- Drive-end cover of a small servo motor in a robot's wrist; 3,800 rpm, 10 N m peak.
- Datum: the mounting face, with z into the motor.
- Robot side: bore 80, at least 6 deep; four M8 on a circle of 120, on the diagonals; an O-ring of 86 bore in the robot's face.
- Motor housing: 104 square, with a notch of 18 x 18 at each corner for the heads of the M8 screws; face at z 16, bore 82. Four M4 tie screws at x ±46, y ±20 come through from the mounting side.
- Locating ball bearing 20 x 42 x 12, from z 4 to 16, held by a DIN 472 circlip.
- Shaft seal 20 x 32 x 5, toward the gear oil.
- The winding starts at z 20 and is open to 57 across.
- The bearing must stay tight up to 130 °C.
- 1,000 a year.

Heat decides the material. An aluminium seat would outgrow the steel bearing by about 11 x 10⁻⁶ x 42 x 110 = 0.051 mm, and a grip of 0.015 mm would be gone. Grey iron expands almost like the bearing, so the seat is bored to 41.985 mm and stays tight. A simple sand casting suits this square plate with its two short hubs.

The outer spigot is 79.96 mm across and 5 mm high, to centre the motor on the robot. On the other side a register of 81.96 mm, 3 mm high, centres the housing.

The circlip needs metal beyond the bearing, so a 52 mm hub reaches to z 23. It stands inside the winding with more than 2 mm to spare all round. The seal's 32 mm seat leaves a shoulder for the bearing. Tie screw heads are sunk 7 mm, below the mounting face.

The part in CadQuery (millimetres):

```python
"""Wrist front shield."""

import math
import cadquery as cq

DRAFT = 1.5
LEAD_IN = 0.8
SPIGOT_PLAY = 0.04  # a motor's turned spigots, h7 in H7
CLEAR = {3: 3.4, 4: 4.5, 5: 5.5, 6: 6.6, 8: 9, 10: 11, 12: 13.5, 16: 17.5}
COUNTERBORE = {4: 8, 6: 11, 8: 15, 10: 18, 12: 20, 16: 26}  # DIN 974
clip_d, clip_w = 44.5, 1.75  # DIN 472, for a bore of 42

half, circle, bolt, spigot = 52, 120, 8, 80
tie, ties = 4, [(46, 20), (-46, 20), (-46, -20), (46, -20)]
front, stator = 16, 86
bearing_d, bearing_w = 42, 12
seal_d = 32
grip = 0.015
SPIGOT_H = 5
REGISTER_H = 3
BEARING_HUB = 7  # the front shield reaches this far past its bearing, for the circlip
STATOR_LEDGE = 2

top, seat = front + BEARING_HUB, front - bearing_w
bearing_hub = round(1.25 * bearing_d)  # the front shield's hub, which lies inside the winding's head


def taper(height, draft=DRAFT):
    return abs(height) * math.tan(math.radians(draft))


def boss(d, z0, height):
    """A turned spigot with a lead-in at its far end."""
    end = ">Z" if height > 0 else "<Z"
    return cq.Workplane("XY", origin=(0, 0, z0)).circle(d / 2).extrude(height).faces(end).edges().chamfer(LEAD_IN)


# cast flange, widest at its parting 2 below the flange face
corner = half / 6
flange = (
    cq.Workplane("XY")
    .rect(2 * (half - corner), 2 * (half - corner))
    .offset2D(corner - taper(2))
    .extrude(front, taper=DRAFT)
)

# tie screws, with counterbores for ISO 4762 heads
flange = (
    flange.faces("<Z").workplane(origin=(0, 0, 0))
    .pushPoints(ties)
    .cboreHole(CLEAR[tie], COUNTERBORE[tie], tie + 3)
)

# flange screws
flange = (
    flange.faces(">Z").workplane(origin=(0, 0, front))
    .polarArray(circle / 2, 45, 360, 4)
    .hole(CLEAR[bolt])
)

# spigot, housing register and bearing hub
shield = (
    flange
    .union(boss(spigot - SPIGOT_PLAY, 0, -SPIGOT_H))
    .union(boss(stator - 2 * STATOR_LEDGE - SPIGOT_PLAY, front, REGISTER_H))
    .union(boss(bearing_hub, front, BEARING_HUB))
)

# seal seat, bearing seat and circlip groove
seal_r = seal_d / 2
bearing_r = (bearing_d - grip) / 2
groove_top = front + clip_w + 0.03
groove_bottom = groove_top - clip_w - 0.06
bore = (
    cq.Workplane("XZ")
    .polyline([
        (0, -SPIGOT_H),
        (seal_r + LEAD_IN, -SPIGOT_H),
        (seal_r, -SPIGOT_H + LEAD_IN),
        (seal_r, seat - LEAD_IN),
        (seal_r + LEAD_IN, seat),
        (bearing_r, seat),
        (bearing_r, groove_bottom),
        (clip_d / 2, groove_bottom),
        (clip_d / 2, groove_top),
        (bearing_r, groove_top),
        (bearing_r, top - LEAD_IN),
        (bearing_r + LEAD_IN, top),
        (0, top),
    ])
    .close()
    .revolve(360, (0, 0), (0, 1))
)

result = shield.cut(bore)
```
